A small side table needs its right front leg. Heights run down from the leg's top, which is 666 mm above the floor.

- Back face: a side rail, 93 mm high and 30 mm thick, flush with the leg on both sides. Its three 8 mm dowels stand out 19 mm, 10 mm in from the right face, at 16, 40 and 64 mm down.
- Left face: two rails, 30 mm wide and 12 mm thick. The upper, flush with the top, has a dovetail central in its width and level with its top face, 6 mm thick, 11.8 mm long and 9.8 mm wide at its root, with 14 degree flanks. The lower has two 6 mm dowels standing out 19 mm, 87 mm down and 7 mm either side of centre.
- Foot: a metal cup, its mouth 52 mm above the floor. Its pocket is 15.5 mm square, narrowing to 13.1 mm over 48 mm, centred 9.75 mm from the right and front faces.
- Load: 150 N down, 60 N sideways at the floor.
- 300 a year.

Two rails and an apron meet at the top, so the leg stays a 30 mm square block for the first 93 mm. Below that only the back and left faces taper, to 19.5 mm at the cup. The front and right faces stay plumb and in line with the rails.

At 60 N sideways the worst stress in the taper is about 8 MPa, some 460 mm above the floor. Straight-grained mahogany carries that easily.

The end is cut to a tapered tip, 15.1 mm square at its shoulder and 47 mm long. That leaves 0.2 mm a side for glue and 1 mm below, so the shoulder, not the tip, seats on the cup.

Dowel holes are 20 mm deep, 1 mm more than the dowels need. The dovetail's socket opens at the top, so the rail drops in, and its lower end is round as the cutter leaves it. The leg is sawn square, routed and bored in a jig.

CAD program (CadQuery, mm):

```python
"""Right front leg, its top on z = 0. Once mirrored in the last line, its front is toward +x and its right face toward +y."""

from math import radians, tan
import cadquery as cq

HEIGHT = 680
TOP_T = 14
UNDER = HEIGHT - TOP_T
APRON_H = 93
LEG, LEG_FOOT = 30, 19.5
RAIL_T = 12
FIT = 0.2
DOWEL_IN_LEG = 19
DOWEL_AIR = 1
APRON_DOWEL, APRON_DOWEL_INSET = 8, 10
HIGH_DROPS = (16, 40, 64)
RAIL_DOWEL, RAIL_DOWEL_YS = 6, (-7, 7)
HIGH_DOWELS = [(LEG / 2 - APRON_DOWEL_INSET, -drop) for drop in HIGH_DROPS]
LEG_RAIL_DOWELS = [(y, RAIL_T / 2 - APRON_H) for y in RAIL_DOWEL_YS]
TAIL_ANGLE = 14
TAIL_SEAT, SOCKET_EASE = 1, 2  # a tail's corners seat just inside its socket's round end; the socket's chamfer clears its root
RAIL_TAIL_ROOT, RAIL_TAIL_L = 10, 12
FERRULE_H = 50
FERRULE_TOP = 19
FERRULE_FOOT = 16.5
FERRULE_TAPER = (FERRULE_TOP - FERRULE_FOOT) / FERRULE_H
CUP = 15.5
CUP_DEPTH = 48
TIP, TIP_L = CUP - 2 * FIT, CUP_DEPTH - 1  # the leg's end, on the same taper
GLIDE_H = 2
LEG_L = UNDER - GLIDE_H - FERRULE_H  # down to the ferrule
FOOT_OFFSET = (LEG - LEG_FOOT) / 2  # only the two inner faces taper
TAIL_DOWN = cq.Plane(origin=(-LEG / 2, 0, 0), xDir=(0, -1, 0), normal=(1, 0, 0))


def tail_tip(root, length):
    return root + 2 * length * tan(radians(TAIL_ANGLE))


def dovetail_socket(root, length, thickness):
    """For a board of that thickness. Along z, open on y = 0 and rounded like the cutters toward +y."""
    flat, mouth = thickness / 2 - TAIL_SEAT, root + 2 * SOCKET_EASE
    socket = cq.Workplane("XY")
    for near, far, depth in (root, tail_tip(root, length), length), (mouth, root, SOCKET_EASE):
        straight = (
            cq.Workplane("XZ")
            .polyline([(-near / 2, 0), (near / 2, 0), (far / 2, depth), (-far / 2, depth)])
            .close()
            .extrude(-flat)
        )
        round_end = (
            cq.Workplane("XZ", origin=(0, flat, 0))
            .polyline([(0, 0), (near / 2, 0), (far / 2, depth), (0, depth)])
            .close()
            .revolve(180, (0, 0, 0), (0, 1, 0))
        )
        part = straight.union(round_end)
        socket = socket.union(part) if socket.solids().size() else part
    return socket


def leg_blank(dowels):
    """Hangs from z = 0, its plumb outer faces toward +x and +y; the -y face takes an apron."""
    half = LEG / 2
    side = [(half, 0), (-half, 0), (-half, -APRON_H), (half - LEG_FOOT, -LEG_L), (half, -LEG_L)]
    tip_end = TIP - TIP_L * FERRULE_TAPER
    tip = (
        cq.Workplane("XY", origin=(FOOT_OFFSET, FOOT_OFFSET, -LEG_L - TIP_L))
        .rect(tip_end, tip_end)
        .workplane(offset=TIP_L)
        .rect(TIP, TIP)
        .loft()
    )
    holes = (
        cq.Workplane("XZ", origin=(0, -half, 0))
        .pushPoints(dowels)
        .circle(APRON_DOWEL / 2)
        .extrude(-(DOWEL_IN_LEG + DOWEL_AIR))
    )
    return (
        cq.Workplane("XZ")
        .polyline(side)
        .close()
        .extrude(half, both=True)
        .intersect(cq.Workplane("YZ").polyline(side).close().extrude(half, both=True))
        .union(tip)
        .cut(holes)
    )


def railed_leg(dowels):
    """Its -x face takes the two front rails."""
    holes = (
        cq.Workplane("YZ", origin=(-LEG / 2, 0, 0))
        .pushPoints(LEG_RAIL_DOWELS)
        .circle(RAIL_DOWEL / 2)
        .extrude(DOWEL_IN_LEG + DOWEL_AIR)
    )
    socket = dovetail_socket(RAIL_TAIL_ROOT, RAIL_TAIL_L, RAIL_T).val().moved(cq.Location(TAIL_DOWN))
    return leg_blank(dowels).cut(holes).cut(cq.Workplane(obj=socket))


result = railed_leg(HIGH_DOWELS).mirror((1, -1, 0), (0, 0, 0))
```
